- 20,000 a year: one arm design for all four corners of a 7-inch quadcopter.
- Datum: outer clamp screw (M3, right through); x runs out to the rotor axis at 127.7 mm.
- Motor: 34 mm across, M3 screws on a 16 or 19 mm circle, shaft end up to 2.5 mm proud within 7 mm diameter. It pulls 22 N up; the seat may lift 2 mm.
- Two flat plates, 5.5 mm apart, grip the arm to x = 6. A second M3 screw enters from below at x = -18 and must end inside the arm.
- The root's tip is at x = -26.8. Neighbours bear on it along two flanks, each 55.1° from the axis.
- Nut flanges, 5.6 mm across and 1 mm deep, hang from the upper plate at (-8.5, 0.4) and (-15.8, 1.8), mirrored on neighbouring corners. An M3 screw through the second reaches 2 mm down.
- With both clamp screws out, the arm must slide outward past all of these.
- Crashes nose first.

Lift decides the material. Routed from 5.5 mm carbon sheet of 55 GPa, fibres lengthwise, the arm lifts about 1.5 mm with a rigid clamp. The highest stress is 22 × 108 / (12.1 × 5.5² / 6) = 39 MPa.

Four radial slots, 3.2 mm wide, cover both motor circles. A blind recess, 8 mm across and 3 mm deep, clears the shaft end and leaves 2.5 mm of laminate. The nose reaches 18.7 mm past the rotor axis, 1.7 mm beyond the motor, so it meets an obstacle before the motor does.

At the root, a seat 6 mm across and 3 mm deep sinks a press nut for the inner screw. A groove 9.6 mm wide and 1.2 mm deep clears the hanging flanges. A lane 7.2 mm wide and 2.2 mm deep lets the deeper screw down onto the press nut. Both run out at the tip, so the arm slides free. Every cut is on the top face or goes through, so one set-up is enough, and symmetry lets the arm fit any corner.

CAD program (CadQuery, mm):

```python
"""Arm."""

import math
import cadquery as cq

ARM_T = 5.5
EDGE_BREAK = 0.3  # round the top of the outline; all other edges are tumbled
M3_CLEAR = 3.2
NUT_FLANGE_H = 1.0
NUT_HOLE_D = 4.2
WHEELBASE = 315.0
MOTOR_X = 93.5
MOTOR_Y = math.sqrt((WHEELBASE / 2) ** 2 - MOTOR_X**2)
CLAMP_X, CLAMP_Y = 20.5, 22.0  # outer arm screws
ARM_ANGLE = math.degrees(math.atan2(MOTOR_Y - CLAMP_Y, MOTOR_X - CLAMP_X))
ARM_COS, ARM_SIN = math.cos(math.radians(ARM_ANGLE)), math.sin(math.radians(ARM_ANGLE))
ARM_L = math.hypot(MOTOR_X - CLAMP_X, MOTOR_Y - CLAMP_Y)  # outer arm screw to rotor axis
ROOT_PITCH = 18.0  # outer to inner arm screw
MOTOR_CIRCLES, MOTOR_SLOT_W = (16.0, 19.0), M3_CLEAR  # 16 and 19 mm M3 motor bolt circles
SHAFT_RECESS_D, SHAFT_RECESS_DEPTH = 8.0, 3.0
NOSE_HOLE_D, NOSE_HOLE_X = 5.6, 12.0
NUT_SEAT_D, NUT_SEAT_DEPTH = 6.0, 3.0  # sinks the inner press nut in the root
GROOVE_W, GROOVE_X, GROOVE_DEPTH = 9.6, -10.0, NUT_FLANGE_H + 0.2
LANE_W, LANE_X, LANE_DEPTH = 7.2, -16.0, NUT_SEAT_DEPTH - NUT_FLANGE_H + 0.2
ROOT_HALF_W = 6.5
ROOT_FLANK_L = ROOT_HALF_W / ARM_SIN
ROOT_TIP_X = -CLAMP_Y / ARM_SIN
ARM_OUTLINE = [
    (ROOT_TIP_X, 0, 1),
    (ROOT_TIP_X + ROOT_FLANK_L * ARM_COS, ROOT_HALF_W, 1.5),
    (-1.5, 9, 3),  # shoulder
    (12.5, 6.2, 80),
    (ARM_L - 17.8, 4.4, 28),  # neck
    (ARM_L - 7.2, 12.3, 4.5),  # inner lobe
    (ARM_L + 0.5, 9.4, 17),
    (ARM_L + 7.9, 10.8, 3),  # outer lobe
    (ARM_L + 23, 0, 6),  # crash nose
]


def mirrored(corners):
    """The same corners on the other side of the centre line."""
    return [(x, -y, r) for x, y, r in reversed(corners)]


def symmetric(half):
    """All corners of an outline, from those of one half."""
    return half + mirrored([corner for corner in half if corner[1]])


def profile(corners):
    """A closed outline with each corner rounded to its radius."""
    points = [cq.Vector(x, y, 0) for x, y, r in corners]
    outline = cq.Workplane("XY")
    for i, (x, y, r) in enumerate(corners):
        corner = points[i]
        back = (points[i - 1] - corner).normalized()
        ahead = (points[(i + 1) % len(points)] - corner).normalized()
        half_angle = back.getAngle(ahead) / 2
        setback = r / math.tan(half_angle)
        start = corner + back * setback
        middle = corner + (back + ahead).normalized() * (r / math.sin(half_angle) - r)
        end = corner + ahead * setback
        outline = outline.lineTo(start.x, start.y) if i else outline.moveTo(start.x, start.y)
        outline = outline.threePointArc((middle.x, middle.y), (end.x, end.y))
    return outline.close()


def root_groove(x, width, depth):
    """From under a hanging nut out past the root's tip."""
    return (
        cq.Workplane("XY", origin=(0, 0, ARM_T))
        .moveTo((x + ROOT_TIP_X) / 2, 0)
        .slot2D(x - ROOT_TIP_X + width, width)
        .extrude(-depth)
    )


inner, outer = MOTOR_CIRCLES
arm = profile(symmetric(ARM_OUTLINE)).extrude(ARM_T)
arm = arm.faces(">Z").edges().chamfer(EDGE_BREAK)
arm = (
    arm.faces(">Z")
    .workplane(origin=(ARM_L, 0, ARM_T))
    .polarArray((inner + outer) / 4, 45, 360, 4)  # motor slots
    .slot2D((outer - inner) / 2 + MOTOR_SLOT_W, MOTOR_SLOT_W)
    .cutThruAll()
)
arm = arm.faces(">Z").workplane(origin=(ARM_L, 0, ARM_T)).hole(SHAFT_RECESS_D, SHAFT_RECESS_DEPTH)
arm = arm.faces(">Z").workplane(origin=(ARM_L + NOSE_HOLE_X, 0, ARM_T)).hole(NOSE_HOLE_D)
arm = arm.faces(">Z").workplane(origin=(0, 0, ARM_T)).hole(M3_CLEAR)
arm = arm.cut(root_groove(GROOVE_X, GROOVE_W, GROOVE_DEPTH))
arm = arm.cut(root_groove(LANE_X, LANE_W, LANE_DEPTH))
arm = (
    arm.faces(">Z")
    .workplane(origin=(-ROOT_PITCH, 0, ARM_T))
    .cboreHole(NUT_HOLE_D, NUT_SEAT_D, NUT_SEAT_DEPTH)
)

result = arm
```
